This block holds a press cylinder's prefill cartridge and connects its oil lines. Datum: the cylinder cap's rear face, on the ram's axis.

- Cap: 40 mm central port; M10 threads at ±28, ±30; 6 mm dowel holes at (-24, 60) and (24, -60); 8 mm pressure line at (16, 58).
- Cartridge, from 10 to 76 mm behind the cap: 42 mm nose, then 45 mm from 43 mm; return windows at 31 mm. Its 32 mm poppet moves forward.
- Cover: at 76 mm, on the same screws. It has its own O-ring groove, 53 to 60 mm and 2 mm deep, and seals the pilot room against this block's plain rear face.
- Two 14 mm tubes from above at x 16, ending 65.5 mm over the axis: pressure line 18 mm back, pilot line 62 mm back. The pilot feeds the room round the cartridge's rear neck.
- Return tube, 32 mm, from below, 31 mm back, ending 67 mm under the axis.
- Pressures: 220 bar at cap and pressure line, 100 bar pilot, 3 bar return. 60 a year.

Every way in this block is straight and meets another at a right angle, so I mill and drill it from a 7075-T6 block and anodise it. No drilling needs a plug.

The cartridge goes in from the rear through a bore that steps from 48 to 45 to 42 mm. Each seal reaches its own smaller seat without being dragged over a cross hole. Ahead of it a 39 mm chamber leaves 3.5 mm round the poppet. At 220 bar that chamber's wall sees about 38 MPa in a block 76 mm wide.

An O-ring groove, 53 to 60 mm, seals against the cap. Pressure inside it and round the small line pushes the block off with 66 kN, so the four M10 screws run right through and share 16.4 kN each.

The block reaches 82.5 mm up and 78 mm down, which gives the upper tubes seats 17 mm deep and the return tube one of 12 mm. A 24 mm drilling leads from the windows down to the return tube.

The part in build123d (millimetres):

```python
"""Prefill body."""

import math
from collections import namedtuple
from build123d import *

EDGE = 0.8  # chamfer round the faces of blocks
CORNER = 2
PLATE_T = 25
BLOCK = 165  # height of the head, side of the cap
HEAD_T, CAP_T, RECESS = 76, 64, 10
BARREL_L = 374
SLEEVE_FLANGE = 25
HEAD_Y = PLATE_T
BARREL_Y = HEAD_Y + HEAD_T + SLEEVE_FLANGE
CAP_Y = BARREL_Y + BARREL_L - RECESS
LINE_D = 8
DOWN_X, DOWN_FORCE_Y, DOWN_PILOT_Y, DOWN_D, DOWN_IN = 16, 572, 616, 14, 17  # the two transfer tubes
FORCE_PORT = (DOWN_X, 58)  # from the prefill body through the cap
RETURN_TUBE_Y = 585
RETURN_D = 32
RETURN_BORE = 24
RETURN_IN = 12
PREFILL_W = 76
PREFILL_L = 76
PREFILL_LOW = -78
COVER_X, COVER_Z = 28, 30
CARTRIDGE_D = 45
CARTRIDGE_NOSE = 42
CARTRIDGE_L = 66
PREFILL_Y = CAP_Y + CAP_T
CLEARANCE = {4: 4.5, 5: 5.5, 6: 6.6, 8: 9, 10: 11, 12: 13.5, 16: 17, 20: 21}
COUNTERBORE = {5: 9.5, 6: 11, 8: 14, 10: 17.5, 12: 20}
POINT = math.tan(math.radians(20))
TAPER = math.radians(15)  # of a cone that an O-ring enters
BACK = (0, 1, 0)
FORWARD = (0, -1, 0)
RIGHT = (1, 0, 0)
UP = (0, 0, 1)
DOWN = (0, 0, -1)
Step = namedtuple("Step", "kind d depth pitch point", defaults=[0, POINT])
Hole = namedtuple("Hole", "way places steps")


def drilled(d, depth, point=POINT):
    return [Step("drill", d, depth, point=point)]


def sunk(d, depth):
    return [Step("flat", d, depth)]


def bored(d, depth):
    return [Step("bore", d, depth)]


def reamed(d, depth, slip=0):
    return [Step("ream", d + slip, depth), Step("drill", d - 0.2, depth + 2)]


def cleared(d, thickness, head=0):
    return drilled(CLEARANCE[d], thickness + 1) + (sunk(COUNTERBORE[d], head) if head else [])


def face_seal(bore):
    """The seat of an O-ring with a 2 mm cord round a port."""
    return sunk(bore + 4, 1.6)


def on_face(y, spots):
    return [(x, y, z) for x, z in spots]


def four(a, b, centre=(0, 0)):
    return [(centre[0] + i * a, centre[1] + j * b) for i, j in ((-1, -1), (1, -1), (1, 1), (-1, 1))]


def put(at, way=BACK, turn=0):
    """The place of a piece whose own Z points along way."""
    across = BACK if abs(Vector(way).X) > 0.99 else Vector(way).cross(Vector(UP)) if Vector(way).X else RIGHT
    return Location(Plane(at, across, way)) * Rot(0, 0, turn)


def lead_in(step, at_mouth=True):
    if step.kind in ("bore", "edge") and step.d >= 30:
        return 1
    return 0.5 if at_mouth and step.kind in ("tap", "ream", "bore") else 0


def hole_section(steps):
    """Diameters and depths of a stepped hole, from its mouth down."""
    steps = sorted(steps, key=lambda s: -s.d)
    points, floor = [], 0
    for step, after in zip(steps, steps[1:] + [Step("end", 0, 0)]):
        if step.kind == "cone":
            points.append((step.d, floor))
            floor += (step.d - after.d) / 2 / math.tan(TAPER)
            continue
        lead = lead_in(step, not points)
        points += [(step.d + 2 * lead, floor), (step.d, floor + lead), (step.d, step.depth)]
        floor = step.depth + (step.kind == "drill") * (step.d - after.d) / 2 * step.point
    return points + [(0, floor)]


def section(points, closed=False):
    """Half a lengthwise section from (diameter, z), closed on itself or along the axis."""
    points = list(points) if closed else [(0, points[0][1]), *points, (0, points[-1][1])]
    points = [p for p, q in zip(points, points[1:] + points[:1]) if math.dist(p, q) > 1e-6]
    return Face(Wire.make_polygon([(d / 2, 0, z) for d, z in points]))


def drill(holes):
    """Cuts a table of holes into the part being built."""
    for hole in holes.values():
        cutter = Solid.revolve(section(hole_section(hole.steps)), 360, Axis.Z)
        add([cutter.moved(put(p, hole.way)) for p in hole.places], mode=Mode.SUBTRACT)


def outline(points, radius=CORNER):
    """A flat shape from corners (u, v) or (u, v, radius)."""
    with BuildSketch() as sketch:
        Polygon(*[p[:2] for p in points], align=None)
        for u, v, r in [(*p, radius)[:3] for p in points]:
            if r:
                fillet(sketch.vertices().sort_by_distance((u, v, 0))[0], r)
    return sketch.sketch


def box(x0, x1, z0, z1):
    return [(x0, z0), (x1, z0), (x1, z1), (x0, z1)]


def disc(d, at=(0, 0)):
    return Face(Wire.make_circle(d / 2)).moved(Location(at))


def prism(shape, y0, y1, edge=0, mode=Mode.ADD):
    """Extrudes a flat shape, drawn in X and Z, from y0 to y1; edge chamfers both ends, or (front, rear)."""
    with BuildPart() as body:
        extrude(shape.moved(Location(Plane.XZ.offset(-y0))), y1 - y0, dir=BACK)
        for end, size in zip((0, -1), edge if isinstance(edge, tuple) else (edge, edge)):
            if size:
                chamfer(body.faces().sort_by(Axis.Y)[end].outer_wire().edges(), size)
    add(body.part, mode=mode)


def face_groove(groove):
    return disc(groove[1]) - disc(groove[0])


PREFILL_DOWELS = [(-24, 60), (24, -60)]
PREFILL_OUTLINE = outline(box(-PREFILL_W / 2, PREFILL_W / 2, PREFILL_LOW, BLOCK / 2))
FACE_GROOVE = (53, 60, 2)  # inside, outside, depth: for a 55 x 2.5 O-ring
PREFILL_HOLES = {
    "poppet chamber": Hole(BACK, [(0, 0, 0)], sunk(CARTRIDGE_NOSE - 3, PREFILL_L - CARTRIDGE_L + 0.5)),
    "cartridge bore": Hole(FORWARD, [(0, PREFILL_L, 0)], sunk(CARTRIDGE_D + 3, 21) + bored(CARTRIDGE_D, CARTRIDGE_L - 9) + bored(CARTRIDGE_NOSE, CARTRIDGE_L)),  # stepped: no seal passes a cross hole
    "screws": Hole(FORWARD, on_face(PREFILL_L, four(COVER_X, COVER_Z)), cleared(10, PREFILL_L)),
    "dowels": Hole(BACK, on_face(0, PREFILL_DOWELS), reamed(6, 9)),
    "force line": Hole(BACK, on_face(0, [FORCE_PORT]), face_seal(10) + drilled(LINE_D, DOWN_FORCE_Y - PREFILL_Y + 1)),
    **{f"{name} tube": Hole(DOWN, [(DOWN_X, y - PREFILL_Y, BLOCK / 2)], bored(DOWN_D, DOWN_IN) + drilled(LINE_D, BLOCK / 2 - z + 1))
       for name, y, z in (("force", DOWN_FORCE_Y, FORCE_PORT[1]), ("pilot", DOWN_PILOT_Y, 9.5))},
    "return tube": Hole(UP, [(0, RETURN_TUBE_Y - PREFILL_Y, PREFILL_LOW)], bored(RETURN_D, RETURN_IN) + drilled(RETURN_BORE, -PREFILL_LOW - 16)),
}

with BuildPart() as body:
    prism(PREFILL_OUTLINE, 0, PREFILL_L, EDGE)
    prism(face_groove(FACE_GROOVE), 0, FACE_GROOVE[2], mode=Mode.SUBTRACT)
    drill(PREFILL_HOLES)

result = body.part
```
